Under a funnel in a toy bus's roof, an infrared emitter and a receiver look up for a hand. This part must keep the emitter's light from reaching the receiver directly, and help to clamp the funnel across the seam between two roof halves.

Datum: top face of the sensor board, on the funnel's axis; x across, y along, z up, in mm.
- Emitter and receiver: 3 mm lamps with 3.8 flanges, at x ±3.2.
- Board: 24.4 wide, with 1.7 mm screws from below at x ±9.5. They pull on funnel posts 3.5 in diameter that end at z 0.5.
- Funnel floor: underside at z 6.8, with a 13 × 6.6 slot for the light.
- Roof: opening 13.4 along, halved by the seam at y = 0. Beyond it the underside lies at z 8.9, 0.1 lower at x ±5.
- Load: the screws' clamping force only; a hand on the funnel presses on the roof.
- 100,000 a year, dry rooms.

Black ABS stops the light, and one moulding can do both jobs. Two tubes stand on a plate. Each begins as a 4.1 mm well for the lamp's flange and opens to about 5.3 mm, which leaves 1.1 mm of wall between emitter and receiver.

For the clamp, two blades 10 mm wide rise from the plate at y = ±8.2, one under each roof half and just clear of the opening. They are 8.85 mm high, where the arched roof meets their ends. The tubes stop at 6.55 mm, 0.25 mm short of the funnel, so that the force goes through the blades and not through the tubes.

The plate is 1.6 mm thick and 25 mm wide, so it backs the board all round both screws. Holes of 3.9 mm let the funnel's posts in and locate the part. Tubes and blades taper by 0.6° to leave the mould.

The model, in FreeCAD:

```python
"""Roof hood. The hand sensor's two tubes, on a plate whose blades bear on the roof from below, one under each shell."""

import math

import FreeCAD as App
import Part
from FreeCAD import Vector

SIDES = (1, -1)
ROOF = 55.8
DRAW = 0.011  # the roof's least slope along the bus, at the seam
CROWN_R = 140
WALL = 1.9
SLIP = 0.14  # added, a side, to a post's nominal 3.6; the funnel's posts are 3.5, so their play is 0.19 a side
ROOF_EXTRA = 0.3  # what the wall gains toward the ridge, to bear a hand
HOOD_D, BORE_D, BORE_PITCH = 7.4, 5.5, 6.4
LED_WELL = 4.1  # takes the 3.8 flange of a T-1 lamp
FUNNEL_FLOOR = 52.5
FUNNEL_WALL, ROOF_HOLE = 1.1, (23, 13.4, 5.5)
SMALL_BOSS_D = 3.6
ROOF_BOARD_Z = 44.6
ROOF_SCREW_X = 9.5
ROOF_HOOD_W = 25  # its plate bears the roof board all round both screws


def both(x, y):
    return [Vector(s * x, y, 0) for s in SIDES]


def turned(*profile):
    """A solid of revolution about z, from radii and heights."""
    points = [Vector(r, 0, z) for r, z in profile]
    face = Part.Face(Part.makePolygon(points + points[:1]))
    return face.revolve(Vector(0, 0, 0), Vector(0, 0, 1), 360)


def slot(pitch, r, z):
    """The outline of a slot along x, from the pitch of its end centres and its radius."""
    x = pitch / 2
    a, b, c, d = Vector(-x, -r, z), Vector(x, -r, z), Vector(x, r, z), Vector(-x, r, z)
    return Part.Wire([
        Part.LineSegment(a, b).toShape(),
        Part.Arc(b, Vector(x + r, 0, z), c).toShape(),
        Part.LineSegment(c, d).toShape(),
        Part.Arc(d, Vector(-x - r, 0, z), a).toShape(),
    ])


def rectangle(w, d, y, z):
    """The outline of a rectangle centred on (0, y)."""
    points = [Vector(sx * w / 2, y + sy * d / 2, z) for sx, sy in ((-1, -1), (1, -1), (1, 1), (-1, 1))]
    return Part.makePolygon(points + points[:1])


tube, reach, blade = FUNNEL_FLOOR - FUNNEL_WALL - ROOF_BOARD_Z - 0.25, ROOF_HOLE[1] / 2 + 1.5, 10
bore = turned((0, -1), (LED_WELL / 2, -1), (LED_WELL / 2, 2.2), (BORE_D / 2 - 0.15, 2.8), (BORE_D / 2 - 0.1, tube), (0, tube))
taper = math.tan(math.radians(0.6))

depth = 2 * reach + 1.4
plate = Part.makeBox(ROOF_HOOD_W, depth, 1.6, Vector(-ROOF_HOOD_W / 2, -depth / 2, 0))
plate = plate.makeFillet(2, [e for e in plate.Edges if abs(e.BoundBox.ZLength - 1.6) < 0.01])
for p in both(ROOF_SCREW_X, 0):
    plate = plate.cut(Part.makeCylinder(SMALL_BOSS_D / 2 + SLIP, 3.6, p - Vector(0, 0, 1)))

tubes = Part.makeLoft([slot(BORE_PITCH, HOOD_D / 2, 0), slot(BORE_PITCH, HOOD_D / 2 - tube * taper, tube)], True, True)

height = ROOF - WALL - ROOF_EXTRA - DRAW * reach - (blade / 2) ** 2 / (3 * CROWN_R) - ROOF_BOARD_Z
inset = 2 * height * taper
blades = [
    Part.makeLoft([rectangle(blade, 1.3, y, 0), rectangle(blade - inset, 1.3 - inset, y, height)], True, True)
    for y in (reach, -reach)
]

hood = plate.multiFuse([tubes] + blades).removeSplitter()
for p in both(BORE_PITCH / 2, 0):
    hood = hood.cut(bore.translated(p))

result = hood.removeSplitter()
Part.show(result)
```
